One turn of a hand-cranked worm must turn a dividing head's spindle by exactly 4°. This part sits on the spindle and meshes with that worm. Distances run rearward from the spindle's locating shoulder.

- Spindle: register 78 mm; shoulder 104 mm across with four M5 threads on 93 mm and, on the same circle midway between two of them, a hole for a 5 mm dowel.
- Worm: nitrided steel, single start, right-hand, module 1.25, 20° pressure angle, 18 mm pitch and 20.5 mm tip diameter. Its axis lies 65.25 mm from the spindle's and 7.5 mm behind the shoulder.
- Swung out, the worm's tips pass 58.45 mm from the spindle's axis and must clear.
- A frame wall stands 12.5 mm behind the shoulder.
- Torque 40 N m; oiled each shift.
- Tooth spacing decides the head's accuracy and must last.
- The maker's gear hobber feeds only along the blank's axis.
- 600 a year.

Four degrees a turn from a single-start worm means 90 teeth, on a 112.5 mm pitch circle. At 40 N m they carry 40 / 0.05625 = 710 N, sliding on hard steel, so I use aluminium bronze.

The teeth are throated, wrapped round the worm, and touch it along lines. Straight teeth would touch at points and lose their spacing sooner. Throated teeth need a hob fed in radially or tangentially, which this hobber cannot do, so they are milled on five axes at a much higher cost.

The toothed rim is 9 mm wide and centred on the worm. Its 116 mm outside diameter leaves 0.45 mm of air when the worm is swung out. The last 3 mm toward the shoulder step down to 104 mm, below the tooth roots, so the cutter runs out freely.

The wheel is 12 mm wide, which leaves 0.5 mm to the frame wall. The screw heads are therefore sunk 5.3 mm.

The model, in FreeCAD:

```python
"""Worm wheel. Z = 0 is its rear face, 12 mm behind the spindle's shoulder; Z runs toward the shoulder."""

import FreeCAD as App
import Part
from FreeCAD import Vector
from math import atan2, cos, degrees, hypot, pi, radians, sin, sqrt, tan

PRESS = 0.03
MODULE = 1.25
TEETH = 90
WORM_PD = 18
PRESSURE = 20
LEAD = pi * MODULE
CENTRES = (MODULE * TEETH + WORM_PD) / 2
WHEEL_D, WHEEL_BORE, WHEEL_Z, WHEEL_W, WHEEL_PCD = 116, 78, 42, 12, 93
THROAT_R, ROOT_R = WORM_PD / 2 - MODULE, WORM_PD / 2 + 1.4 * MODULE  # the wheel's tips and roots, round the worm's axis
NECK_D = 104
SCREW_M = 5
SCREW_SUNK = 5.3
DOWEL_D = 5
WHEEL_SCREWS = range(0, 360, 90)
WHEEL_DOWEL = 45
BOSS_Z = 50
OFFSET = 3.5
THROAT_Z = BOSS_Z - OFFSET - WHEEL_Z
CLEAR = {4: 4.5, 5: 5.5, 10: 11}  # ISO 273
AXIS = Vector(0, 0, 1)


def polar(r, angle):
    return r * cos(radians(angle)), r * sin(radians(angle))


def around(d, angles, z=0):
    return [Vector(*polar(d / 2, a), z) for a in angles]


def section(*corners):
    """The half section of a turned piece, from corners (diameter, z)."""
    points = [Vector(d / 2, 0, z) for d, z in corners]
    return Part.Face(Part.makePolygon(points + points[:1]))


def wheel_section():
    return section((WHEEL_BORE, 0), (WHEEL_D, 0), (WHEEL_D, 2 * THROAT_Z), (NECK_D, 2 * THROAT_Z), (NECK_D, WHEEL_W),
                   (WHEEL_BORE + 2, WHEEL_W), (WHEEL_BORE, WHEEL_W - 1))


def wheel_flank(y, h, side):
    """Where the worm's flank, y below its axis and h to one side, touches the wheel as the two roll together."""
    r, lead, slope, pitch = hypot(y, h), LEAD / 2 / pi, tan(radians(PRESSURE)), MODULE * TEETH / 2
    flank = side * (LEAD / 4 - (r - WORM_PD / 2) * slope) - lead * atan2(h, y)
    x = (WORM_PD / 2 - y) / (lead * h / r ** 2 - side * slope * y / r)
    return App.Rotation(AXIS, degrees((x - flank) / pitch)).multVec(Vector(x, CENTRES - y, THROAT_Z + h))


def wheel_gap(h):
    root, tip = sqrt(ROOT_R ** 2 - h ** 2), CENTRES - WHEEL_D / 2 - 0.25
    left, right = [[wheel_flank(y, h, side) for y in (root, (root + tip) / 2, tip)] for side in (-1, 1)]
    return Part.Wire([
        Part.Arc(*left).toShape(),
        Part.makeLine(left[2], right[2]),
        Part.Arc(*right[::-1]).toShape(),
        Part.makeLine(right[0], left[0]),
    ])


gap = Part.makeLoft([wheel_gap((THROAT_Z + 0.5) * k / 2) for k in range(-2, 3)], True, False, False, 8)

wheel = wheel_section().revolve(Vector(), AXIS, 360)
# the throat, which wraps the teeth round the worm
wheel = wheel.cut(Part.makeTorus(CENTRES, THROAT_R, Vector(0, 0, THROAT_Z)))
# half a tooth round, so that the seam falls in a gap
wheel = wheel.rotated(Vector(), AXIS, 180 / TEETH)
wheel = wheel.cut([gap.rotated(Vector(), AXIS, 360 * i / TEETH) for i in range(TEETH)])

for place in around(WHEEL_PCD, WHEEL_SCREWS):
    wheel = wheel.cut(Part.makeCylinder(CLEAR[SCREW_M] / 2, WHEEL_W, place))
    wheel = wheel.cut(Part.makeCylinder(SCREW_M, SCREW_SUNK, place))
for place in around(WHEEL_PCD, [WHEEL_DOWEL]):
    wheel = wheel.cut(Part.makeCylinder((DOWEL_D - PRESS) / 2, WHEEL_W, place))

result = wheel
Part.show(result)
```
